A spindle unit for CNC machines needs a carrier for its power and encoder sockets. The fitter will also grab it to lift the unit, so allow 150 N at the sockets.

Distances run back from the belt case's rear face, heights from the spindle axis, x to the right seen from the nose.

- Mounting: two M6 studs at x ±33, 32.5 above, with standoffs ending 20 mm back.
- Sockets, plugged from behind, collars seated 103 mm back: power M22 x 1 at x -21, 21 above, collar 27; encoder M19 x 1 at x 30, 16 above, collar 22. Each thread has two upright flats, 20 and 17 mm apart, and must not turn.
- Leads: tied behind the standoff plane at x -16, 3 below, leaning 15 degrees left, and at x 18, 6 below, leaning 30 degrees right.
- Earth: an M4 stud between the mounting studs.
- Room: the motor's top is 34 below; stay within 85 above and 80 to each side.

Coolant may splash it. Yearly need: 200.

Lifting decides the sheet. The top has a 56 x 49 mm window, with a 16 mm strip on each side. From the sockets to the window's front edge is 63 mm, so the strips see 150 x 63 / (32 x 3.04² / 6) = 190 MPa. Mild steel would leave a margin of only 1.2. S355 gives about 1.8. How the front leg bears the load round its studs is to be tested.

One 3 mm sheet is laser cut and bent twice to a 3 mm inside radius. The stud holes and the upper two small holes at the power socket begin 3 to 4 mm from a bend, so they are drilled afterwards. Tumbling takes off burrs that would cut a hand; powder coat follows. The coat insulates, and the frame is earthed through this bracket, so both faces are masked round the earth hole, 10 mm across, and round the two M6 stud holes, 13 mm across. The bare metal is greased against rust at assembly.

The rear leg is 43 mm deep, which gives the encoder's collar a full seat. Both socket openings have two flats against turning, and each has four 3.2 mm holes round it. A 60 mm wide bib hangs from the front leg to carry the leads. Its tie holes, in pairs 11 mm apart, are turned so that each tie crosses its lead squarely.

The part in OpenSCAD (millimetres):

```openscad
// Connector bracket. x runs right, y back and z up; the origin is on the top face's
// level, 45 above the spindle axis, and 20 behind the belt case's rear face.

$fn = 96;

CLEAR_4 = 4.5;
CLEAR_6 = 6.6;
BRACKET_W = 88;
BRACKET_L = 86;
BRACKET_T = 3.04;  // thick enough to lift the unit by
BRACKET_R = 3;
BRACKET_CORNER = 4;
FRONT_LEG = 22;
REAR_LEG = 43;
WINDOW_W = 56;
WINDOW_L = 49;
WINDOW_AT = 44;
PIN_HOLE = 3.2;
STANDOFF_X = 33;
STANDOFF_DROP = 12.5;
POWER = [-21, 24, 22, 26];  // x, drop, thread, square
ENCODER = [30, 29, 19, 20];
SOCKET_PLAY = 0.5;
SOCKET_FLAT = 1;
// the leads are tied to a bib below the front leg
BIB_W = 60;
BIB_L = 60;
EYE_D = 4.5;
EYE_SPAN = 11;
POWER_TIE = [-16, 48, -15];  // x, drop, lean of the lead
ENCODER_TIE = [18, 51, 30];
eps = 0.01;

module rounded(w, l, r) {
    offset(r) square([w - 2 * r, l - 2 * r], center = true);
}

// Side view of the bracket, filled, with its faces moved in by inset.
module arch(r, inset) {
    hull() {
        for (y = [inset + r, BRACKET_L - inset - r])
            translate([y, -inset - r]) circle(r);
        translate([inset, -REAR_LEG - inset])
            square([BRACKET_L - 2 * inset, 1]);
    }
}

// Sheet bent down at the front and at the rear.
module bent() {
    translate([-BRACKET_W / 2, 0, 0])
        rotate([90, 0, 90])
            linear_extrude(BRACKET_W)
                difference() {
                    arch(BRACKET_R + BRACKET_T, 0);
                    arch(BRACKET_R, BRACKET_T);
                    translate([-eps, -REAR_LEG - eps])
                        square([BRACKET_T + 2 * eps, REAR_LEG - FRONT_LEG + eps]);
                }
}

// Front view shape, as thick as the sheet, from y on; over lengthens both ends.
module upright(y, over = 0) {
    translate([0, y + BRACKET_T + over, 0])
        rotate([90, 0, 0])
            linear_extrude(BRACKET_T + 2 * over)
                children();
}

// Waste outside the rounded lower corners of a leg.
module leg_corners(leg) {
    for (side = [0, 1])
        mirror([side, 0])
            translate([BRACKET_W / 2 - BRACKET_CORNER, -leg])
                difference() {
                    translate([0, -eps])
                        square([BRACKET_CORNER + eps, BRACKET_CORNER + eps]);
                    translate([0, BRACKET_CORNER]) circle(BRACKET_CORNER);
                }
}

module double_d(d) {
    intersection() {
        circle(d = d);
        square([d - 2 * SOCKET_FLAT, d + 1], center = true);
    }
}

module eyes() {
    for (tie = [POWER_TIE, ENCODER_TIE], s = [-1, 1])
        translate([tie[0], -tie[1]])
            rotate(-tie[2])
                translate([s * EYE_SPAN / 2, 0])
                    circle(d = EYE_D);
}

module bib() {
    difference() {
        translate([0, -(BIB_L + STANDOFF_DROP) / 2])
            rounded(BIB_W, BIB_L - STANDOFF_DROP, BRACKET_CORNER);
        eyes();
    }
}

module standoff_holes() {
    for (x = [-STANDOFF_X, STANDOFF_X])
        translate([x, -STANDOFF_DROP]) circle(d = CLEAR_6);
    translate([0, -STANDOFF_DROP]) circle(d = CLEAR_4);
}

module sockets() {
    for (socket = [POWER, ENCODER])
        translate([socket[0], -socket[1]]) {
            double_d(socket[2] + SOCKET_PLAY);
            for (x = [-1, 1], y = [-1, 1])
                translate([x, y] * socket[3] / 2) circle(d = PIN_HOLE);
        }
}

difference() {
    union() {
        difference() {
            bent();
            upright(0, eps) leg_corners(FRONT_LEG);
            upright(BRACKET_L - BRACKET_T, eps) leg_corners(REAR_LEG);
            translate([0, WINDOW_AT, -BRACKET_T - eps])
                linear_extrude(BRACKET_T + 2 * eps)
                    rounded(WINDOW_W, WINDOW_L, BRACKET_CORNER);
        }
        upright(0) bib();
    }
    upright(0, eps) standoff_holes();
    upright(BRACKET_L - BRACKET_T, eps) sockets();
}
```
